We need 12 a year of a guide that turns with the output of a robot's forearm joint, shields two 4 mm lines and one 3 mm line from a motor shaft with a 14 mm bore, spinning at up to 5,000 rpm, and holds them at the forearm end while they twist by ±200° in the free length behind the joint. Taking the output's face as zero and the forearm side as positive, the output has a 24.9 mm hole, and the forearm's 8 mm floor is screwed against it, with a pocket 33 mm across and 2.00 mm deep facing the output and a 20 mm through bore; the spinning parts reach back to −123 mm. The lines are gripped by a slit rubber insert, 6 mm long and 14.6 mm across when free, made for a 14 mm seat, which must not stand out of the floor; allow 10 N of side pull at the rear end.

Room is the problem: tube, lines and running gap share a 14 mm bore. The three lines fit in a circle of about 8.1 mm, so the bore is 11 mm. A wall of 0.8 mm makes the tube 12.6 mm outside and leaves 0.7 mm to the shaft.

The tube ends at −125 mm, 2 mm beyond the spinning parts. With 10 N there it bends by about 0.18 mm, a quarter of the gap. Tilt would use up the rest, so tube and collar are turned from one 6061-T6 bar. The collar is 32 mm across and 2.03 mm thick; the floor clamps it square in its 2.00 mm pocket. A 19.96 mm stub centres it.

The stub also holds the insert, in a seat 14 mm across and 6 mm deep that squeezes the rubber onto the lines. A 0.5 mm lead-in starts it. The shoulder faces the forearm, so a pull from the twisting lines seats the insert more firmly. The bore's edges at the shoulder and the rear end are rounded by 0.6 mm.

CAD program (build123d, mm):

```python
"""Cable liner 17. z = 0 is the seat of the reducer's flange; the output's face lies at z = 20, with the forearm above it."""

from collections import namedtuple
from itertools import accumulate
from build123d import *

BEARINGS = {6801: (12, 21, 5), 6803: (17, 26, 5), 6805: (25, 37, 7), 6807: (35, 47, 7), 6808: (40, 52, 7), 6002: (15, 32, 9), 6004: (20, 42, 12)}
Reducer = namedtuple("Reducer", "od flange pcd count screw body depth out_z in_z bore shaft out_d out_pcd out_screw in_d in_pcd in_screw dowel ratio rated grams")
REDUCERS = {  # strain wave units: z = 0 is the flange's seat, the output looks up. rated: no more than the motor gives at 75%, nor than the unit's average torque
    32: Reducer(147, 11, 132, 12, 5, 115, 32.5, 25, -39.5, 36, 44, 97, 72, 5, 54, 45, 4, 4, 120, 216, (3060, 900, 400)),
    25: Reducer(115, 9, 102, 12, 4, 90, 27.5, 21, -33.5, 29, 35, 76, 57, 4, 42, 35.5, 3, 3, 100, 105, (1428, 420, 200)),
    17: Reducer(84, 7, 74, 12, 3, 64, 28.5, 20, -35.5, 19, 24, 54, 40, 3, 32, 25.5, 3, 3, 80, 22, (680, 200, 120)),
    14: Reducer(74, 7, 64, 8, 3, 54, 26, 19, -32.5, 14, 18, 45, 32, 3, 27, 20.5, 3, 3, 80, 11, (483, 142, 74)),
    170: Reducer(84, 7, 74, 12, 3, 64, 6, 20, -12, 19, 24, 54, 40, 3, 32, 25.5, 3, 3, 100, 24, (420, 200, 70)),  # size 17, flat
}
Motor = namedtuple("Motor", "od stack overhang gap_d bore rim torque rpm grams")  # torque: lasting, in a shut housing
MOTORS = {
    32: Motor(100, 23, 6, 76, 62, 2.5, 2.4, 5000, (184, 467, 276)),
    25: Motor(85, 20, 5.5, 63, 51, 2.2, 1.4, 5000, (126, 323, 185)),
    17: Motor(60, 15, 4.5, 43, 33, 1.8, 0.5, 5000, (57, 126, 81)),
    14: Motor(50, 11, 4, 35, 26, 1.6, 0.25, 8000, (33, 70, 45)),
}
Cartridge = namedtuple("Cartridge", "pilot flange waist bearing shaft_bore floor back brake_torque end_room")  # end_room: from the stack to the cup's floor
CARTRIDGES = {
    32: Cartridge(123, 5, 108, 6807, 29, 12, "Large", 5, 8),
    25: Cartridge(95, 4, 92, 6805, 20, 10, "Large", 3, 8),
    17: Cartridge(68, 4, 66, 6803, 14, 8, "Small", 0.8, 8),
    14: Cartridge(58, 4, 56, 6801, 8, 7, "Small", 0.4, 5),
}
Liner = namedtuple("Liner", "od bore collar stub lip insert")  # lip: the radius of its thin end's mouth; insert: the seat of a clamp insert in its stub
LINERS = {32: Liner(26, 22, 54, 32, 1.5, 0), 25: Liner(18, 15.5, 44, 25, 1, 0), 17: Liner(12.6, 11, 32, 20, 0.6, 14)}
COLLAR_T, COLLAR_NIP, MOUTH_R = 2, 0.03, 3.5  # the link's screws clamp a liner's collar square on the output
INSERT_L = 6
INSERT_LEAD_IN = 0.5
Back = namedtuple("Back", "brake_d brake_t pcd screw board_d board_hole ring_d")
BACKS = {"Large": Back(88, 20, 72, 4, 88, 38, 56), "Small": Back(52, 16, 42, 3, 54, 19, 32)}  # brake, board and magnet ring
FIT = 0.04
STANDOFF_H = 5
BOARD_T = 1.6
RING_T = 8
Levels = namedtuple("Levels", "stack hub bearing rear brake board ring end")


def levels(size):
    """Heights in a cartridge, from the stator's top down to the shaft's end."""
    r, m, c = REDUCERS[size], MOTORS[size], CARTRIDGES[size]
    steps = (2, m.stack, c.end_room, BEARINGS[c.bearing][2] + 2.5, BACKS[c.back].brake_t, STANDOFF_H, BOARD_T + 3.4, RING_T)
    return Levels(*[r.in_z - drop for drop in accumulate(steps)])


def liner_outline(size):
    """A liner's outside, from its thin end up."""
    tube, seat, low = LINERS[size], REDUCERS[size].out_z, levels(size).end - 3
    stub, top, back = (tube.stub - FIT) / 2, seat + CARTRIDGES[size].floor, seat + COLLAR_T + COLLAR_NIP
    return [(tube.od / 2, low), (tube.od / 2, seat), (tube.collar / 2, seat), (tube.collar / 2, back), (stub, back), (stub, top - 0.5), (stub - 0.5, top)]


def insert_seat(size):
    """The seat in a liner's stub, from its mouth down to its shoulder."""
    r, top = LINERS[size].insert / 2, liner_outline(size)[-1][1]
    return [(r + INSERT_LEAD_IN, top), (r, top - INSERT_LEAD_IN), (r, top - INSERT_L)]


size = 17

tube, outside = LINERS[size], liner_outline(size)
section = outside + (insert_seat(size) if tube.insert else [])
ends = {section[-1][1]: tube.lip if tube.insert else MOUTH_R, outside[0][1]: tube.lip}
with BuildPart() as liner:
    with BuildSketch(Plane.XZ) as side:
        Polygon(*section, *[(tube.bore / 2, z) for z in ends], align=None)
        for z, radius in ends.items():
            fillet(side.vertices().sort_by_distance((tube.bore / 2, z, 0))[0], radius)
    revolve(axis=Axis.Z)

result = liner.part
```
